A plastic paddle has to be driven by a gear motor's shaft, and plastic alone won't hold on it. Design the core that goes inside.

The shaft is 5.97 mm in diameter and sticks out 21 mm. Its last 12 mm have a flat, 5.5 mm across to the far side. Measured from the shaft's centre, the paddle reaches 5.5 mm to each side and 5.5 mm back, runs on for 44 mm toward its tip, and is 11 mm thick. Leave at least 1.2 mm of plastic round the core and under it.

The motor stalls at 0.5 N m, and the paddle stops and starts once for every press of a button. It must come off the shaft for repair, from the tip's side. One piece is all we need.

A round core could spin in the plastic, so this is a block: 12 x 8 x 9 mm, glued into a pocket. Its bore sits 2 mm off the middle, 4 mm from the rear end, so most of the length lies toward the tip, where the paddle has room. At 0.5 N m the pocket's sides see at most 6 x 500 / (12² x 9) = 2.3 MPa, which printed plastic bears easily.

It is sawn from brass C360 flat bar, which reams and taps cleanly. The bore is reamed to 6 mm for a close fit on the shaft, with a small countersink to lead it in. The 9 mm height stays within the 12 mm flat.

An M3 set screw comes in from the tip's end, where a driver can reach it, and bears on the flat. It has 5 mm of thread, from the block's end to the bore.

CAD program (build123d, mm):

```python
"""Paddle hub."""

from build123d import *

BOLT_D = 3
LEAD_IN = 0.3
SHAFT_D = 6
HUB_L = 12
HUB_W = 8
HUB_T = 9
ON_FLOOR = (Align.CENTER, Align.CENTER, Align.MIN)
ACROSS = Vector(1, 0, 0)
HUB_MIDDLE = (HUB_L - HUB_W) / 2  # from the shaft, toward the paddle's tip
SET_SCREW_PLANE = Plane(origin=(HUB_MIDDLE + HUB_L / 2, 0, HUB_T / 2), z_dir=ACROSS)

with BuildPart() as hub:
    with Locations((HUB_MIDDLE, 0)):
        Box(HUB_L, HUB_W, HUB_T, align=ON_FLOOR)
    with Locations(Rot(180, 0, 0)):
        CounterSinkHole(SHAFT_D / 2, SHAFT_D / 2 + LEAD_IN, HUB_T, 90)
    with Locations(SET_SCREW_PLANE):
        Hole(BOLT_D / 2, HUB_MIDDLE + HUB_L / 2)

result = hub.part
```
